- Holds the front of a shoe down on an exoskeleton footplate. It runs from one side tab over the shoe to a bought ratchet buckle; a toothed strap comes up from the other tab.
- Datum: midway between the tabs, at the height of their screws. The tabs' outer faces are 132 mm apart; each has one M4 thread and a 14 mm washer.
- Shoes: up to 110 mm wide, with a rounded toe box up to 65 mm high. Their soles rest 13 mm below the screws, and the floor is 33 mm below them.
- The buckle takes a 20 mm strap and one M4 screw from beneath.
- A soft pad under the strap should sit over the middle of shoes of different widths.
- The ankle drive's 56 N m acts 123 mm behind the strap: up to 455 N, half at each end.
- Opened and closed at every session, indoors. 60 a year.

The strap must spread its pull over the shoe, keep its arch when open and flex at each session. A 2 mm PP strip does this. It is cut flat, about 177 mm long (157 for the short one) and 20 wide, then bent warm, so it needs no mould.

Three 45 degree bends of 30 mm radius take it up from the tab, over a short flat crest and down to the buckle. In the strap's own leaning plane, the crest lies 72 mm above the tab screws, or 58 on the short strap.

The strap comes in two lengths, 20 mm apart, each with three 4.5 mm holes at the tab, 10 mm apart. Together they give 40 mm of adjustment and bring the pad over the middle of the shoe. One strap with five holes would not do: on the fourth and fifth the tail would hang 39 and 48 mm below the screw, 6 and 15 mm past the floor, and trip the wearer. On the third it hangs 29 mm, and stays at least 3 mm off the floor.

The short strap loses its 20 mm from the slant between the first two bends, and so keeps a straight end for the tab. The program draws the long strap, or the short one with SHORTER set to 20. Each foot gets both, so 60 of each are made a year. The buckle moves from one to the other, but each has its own pad. The pad's designer is asked for this second pad, 5 mm shorter toward the tab, so that it clears the tab on the last hole. One more hole takes the buckle's screw.

At a hole, 228 N over (20 − 4.5) × 2 = 31 mm² is 7 MPa, well below PP's yield of about 30. The ends are rounded to 9 mm so that they don't catch.

CAD program (build123d, mm):

```python
"""Toe strap. The origin is midway between the tabs on the crest's outer face, 72 above the tab screws in the strap's leaning plane; y points down to them and z rearward."""

import math
from collections import namedtuple
from build123d import *

Strip = namedtuple("Strip", "legs t both plane", defaults=(False, Plane.XY))  # legs: lengths and (inner radius, angle) bends
FOOT_HALF = 58
TOE_HALF = 66
BALL_X = 135
BINDING_T = 2
BINDING_WIDTH = 20
BINDING_R = 30
BINDING_FLAT = 7
TAB_HALF = 12
Binding = namedtuple("Binding", "x half lean height")  # x: of its screws; half: over its tabs
BINDINGS = {"Instep": Binding(46, FOOT_HALF, 30, 100), "Toe": Binding(BALL_X - TAB_HALF, TOE_HALF, 18, 72)}
RATCHET_AT = 16
CLEARANCE = {3: 3.4, 4: 4.5, 5: 5.5, 6: 6.6}
CUT = Mode.SUBTRACT


def slab(sketch, z0, z1, mode=Mode.ADD, plane=Plane.XY):
    extrude(plane.offset(z0) * sketch, z1 - z0, dir=plane.z_dir, mode=mode)


def rounds(points, d, z0, z1, mode=Mode.ADD, plane=Plane.XY):
    with Locations(*[plane.location * Pos(x, y, (z0 + z1) / 2) for x, y in points]):
        Cylinder(d / 2, abs(z1 - z0), mode=mode)


def holes(points, d, z0, z1, plane=Plane.XY):
    rounds(points, d, z0, z1, CUT, plane)


def stations(strip):
    """Where each leg of a strip starts, and where the last one ends. The strip runs along x and lies on the +y side."""
    places = [Location()]
    for leg in strip.legs:
        if isinstance(leg, tuple):
            centre = leg[0] + strip.t if leg[1] > 0 else -leg[0]
            places.append(places[-1] * Pos(0, centre) * Rot(0, 0, leg[1]) * Pos(0, -centre))
        else:
            places.append(places[-1] * Pos(leg, 0))
    return places


def along(strip, distance):
    """A plane on a strip's outer face, so far from its start, if all its bends turn toward +y; z points into the strip."""
    for leg, place in zip(strip.legs, stations(strip)):
        length = math.radians(leg[1]) * (leg[0] + strip.t) if isinstance(leg, tuple) else leg
        if distance <= length:
            rest = (leg[0], leg[1] * distance / length) if isinstance(leg, tuple) else distance
            return Plane(strip.plane.location * place * stations(Strip([rest], strip.t))[-1] * Rot(-90, 0, 0))
        distance -= length


def bent(strip, z0, z1):
    """Sheet bent about lines along z."""
    places = stations(strip)
    with BuildSketch(mode=Mode.PRIVATE) as sketch:
        with BuildLine():
            for y in (0, strip.t):
                for leg, a, b in zip(strip.legs, places, places[1:]):
                    ends = (a * Pos(0, y)).position, (b * Pos(0, y)).position
                    if isinstance(leg, tuple):
                        TangentArc(*ends, tangent=Plane(a).x_dir)
                    else:
                        Line(*ends)
            for end in (places[0], places[-1]):
                Line(end.position, (end * Pos(0, strip.t)).position)
        make_face()
    slab(sketch.sketch, z0, z1, plane=strip.plane)
    if strip.both:
        slab(sketch.sketch.mirror(Plane.YZ), z0, z1, plane=strip.plane)


def arch_of(binding):
    """The lengths of a foot strap's upright leg, from its end, and of its slanted one."""
    run = binding.half - BINDING_FLAT - BINDING_R
    return binding.height - BINDING_R - BINDING_T - run + BINDING_WIDTH / 2, run * math.sqrt(2)


def binding_strip(binding):
    """From the right tab over the foot to the ratchet."""
    (upright, slant), bend = arch_of(binding), (BINDING_R, 45)
    start = Plane((-binding.half - BINDING_T, binding.height + BINDING_WIDTH / 2, 0), x_dir=(0, -1, 0), z_dir=(0, 0, 1))
    return Strip([upright, bend, slant, bend, 2 * BINDING_FLAT, bend, RATCHET_AT + 12], BINDING_T, False, start)


RATCHET = Plane(stations(Strip([BINDING_FLAT, (BINDING_R, 45), RATCHET_AT], BINDING_T))[-1] * Rot(90, 0, 180))  # x up the slant, z outward


def round_ends(part, strip, radius):
    ends = [Plane(strip.plane.location * place) for place in (stations(strip)[0], stations(strip)[-1])]
    fillet(part.edges().filter_by(lambda e: abs(e.length - strip.t) < 0.01 and any(abs(end.to_local_coords(e.center()).X) < 0.01 for end in ends)), radius)


SHORTER = 0  # 20 for the short strap, taken out of the slant; its crest is then 58 above the tab screws
binding = BINDINGS["Toe"]
binding = binding._replace(half=binding.half - SHORTER / math.sqrt(2), height=binding.height - SHORTER / math.sqrt(2))

strip = binding_strip(binding)
with BuildPart() as part:
    bent(strip, -BINDING_WIDTH / 2, BINDING_WIDTH / 2)
    round_ends(part, strip, 9)
    for k in range(3):  # on a fourth, the tail would reach the floor
        holes([(0, 0)], CLEARANCE[4], -1, 3, along(strip, BINDING_WIDTH / 2 + 10 * k))
    holes([(0, 0)], CLEARANCE[4], -BINDING_T, 0, RATCHET)

result = part.part
```
